Design the sheet for a servo motor's stator stack, 50 mm long. The motor makes 1.33 N m at 1500 rpm with eight poles, so the iron sees 100 Hz. Positions are from the shaft axis, angles from the x axis.
- Rotor: 28.2 mm over its band; keep 0.4 mm clear all round.
- Housing: bored 53.9 JS7, shrunk on, 0.10 mm tight.
- Winding: twelve coils, one centred on every 30 degrees, each of 42 turns, 0.61 mm over the enamel, laid by a 1.3 mm needle. Slot liners are 0.2 mm thick.
- At 90 degrees a flat sleeve, 2.1 × 1.2 mm, runs along the outside of the stack.
- At 210 and 330 degrees, pegs 2.1 wide and 0.85 mm thick enter from both ends, outside radius 25.35 mm.
- The stack must hold together before it is wound.
- 10,000 motors a year.

At 0.35 mm a sheet, the stack takes 143, or 1.4 million a year, which calls for a progressive die. M270-35A keeps the iron loss low at 100 Hz.

The outside is 54 mm and the bore 29 mm, which gives the 0.4 mm gap. Twelve teeth, 3.8 mm wide, leave room for the wire: beside a 1.5 mm lane for the needle, each side of a coil has 19.5 mm². The 42 turns take 42 × 0.292 = 12.3 mm², or 63 %. The slot mouth is 1.8 mm, so the needle passes with 0.25 mm on each side.

The ring behind the slots is 2.05 mm at its thinnest. Each pair of poles spans three teeth, whose fluxes are 120 degrees apart, so the ring carries up to 1/√3, or 0.58, of a tooth's flux. At the teeth's flux density that would take 0.58 × 3.8 = 2.2 mm, so the ring runs 7 % denser than the teeth. The motor's 25 V per 1000 rpm between phases, from four coils in series a phase, means 0.29 mWb in a tooth: 1.5 T there and 1.6 T in the ring, which this steel carries.

All cuts in the rim lie behind teeth, where the tooth's root adds iron, not behind the slots. Three notches, 2.2 mm wide down to radius 25.3, take the sleeve and the pegs. Between each notch's corners and the slots beside it, the ring narrows to 1.76 mm and reaches about 1.9 T. That is close to saturation, but only over a millimetre or two, so it costs little flux. Three round grooves at 30, 150 and 270 degrees take weld seams, so no bead stands out into the housing's bore.

The part in CadQuery (millimetres):

```python
"""Stator lamination."""

import math
import cadquery as cq

TEETH, STATOR_D, STATOR_BORE = 12, 54, 29
SHEET = 0.35
TOOTH_W, TOOTH_NECK, SLOT_FLOOR, SLOT_MOUTH, TIP_T = 3.8, 15.6, 24.1, 1.8, 0.5
SLOT_R = 0.4
NOTCH_W, NOTCH_AT, LEAD_NOTCH, PEG_NOTCHES = 2.2, 25.3, 90, (210, 330)  # channels behind three teeth, for the sleeve and the pegs
WELD_GROOVE_D, WELD_GROOVE_AT = 2, 27.5  # behind three other teeth
THIRDS = (30, 150, 270)


def polar(radius, degrees):
    return radius * math.cos(math.radians(degrees)), radius * math.sin(math.radians(degrees))


def swung(point, degrees):
    c, s = polar(1, degrees)
    return point[0] * c - point[1] * s, point[0] * s + point[1] * c


HALF_PITCH = 180 / TEETH
SLOT_SIDE = [(STATOR_BORE / 2 + TIP_T, -SLOT_MOUTH / 2), *[swung((radius, TOOTH_W / 2), -HALF_PITCH) for radius in (TOOTH_NECK, SLOT_FLOOR)]]
SLOT_APEX = (SLOT_FLOOR / math.cos(math.radians(HALF_PITCH)), 0)
SLOT_WALL = [*SLOT_SIDE, SLOT_APEX, *[(x, -y) for x, y in SLOT_SIDE[::-1]]]  # from tip to tip, about the slot's centre line
SLOT_CORNERS = [(STATOR_BORE / 2 - 1, -SLOT_MOUTH / 2), *SLOT_WALL, (STATOR_BORE / 2 - 1, SLOT_MOUTH / 2)]
WELD_POINTS = [polar(WELD_GROOVE_AT, a) for a in THIRDS]

# one slot and one notch, both lying along +x
slot = (
    cq.Workplane("XY")
    .polyline(SLOT_CORNERS)
    .close()
    .extrude(SHEET)
    .edges("|Z")
    .filter(lambda e: e.Center().x > SLOT_WALL[0][0] + 0.1)  # all but the mouth's corners
    .fillet(SLOT_R)
)
notch = (
    cq.Workplane("XY", origin=(NOTCH_AT, 0, 0))
    .box(STATOR_D / 2 + 0.5 - NOTCH_AT, NOTCH_W, SHEET, centered=(False, True, False))
    .edges("|Z and <X")
    .fillet(SLOT_R)
)
weld_grooves = cq.Workplane("XY").pushPoints(WELD_POINTS).circle(WELD_GROOVE_D / 2).extrude(SHEET)

lamination = cq.Workplane("XY").circle(STATOR_D / 2).circle(STATOR_BORE / 2).extrude(SHEET)
for angle in (LEAD_NOTCH, *PEG_NOTCHES):
    lamination = lamination.cut(notch.rotate((0, 0, 0), (0, 0, 1), angle))
for i in range(TEETH):
    lamination = lamination.cut(slot.rotate((0, 0, 0), (0, 0, 1), (2 * i + 1) * HALF_PITCH))
lamination = lamination.cut(weld_grooves)

result = lamination
```
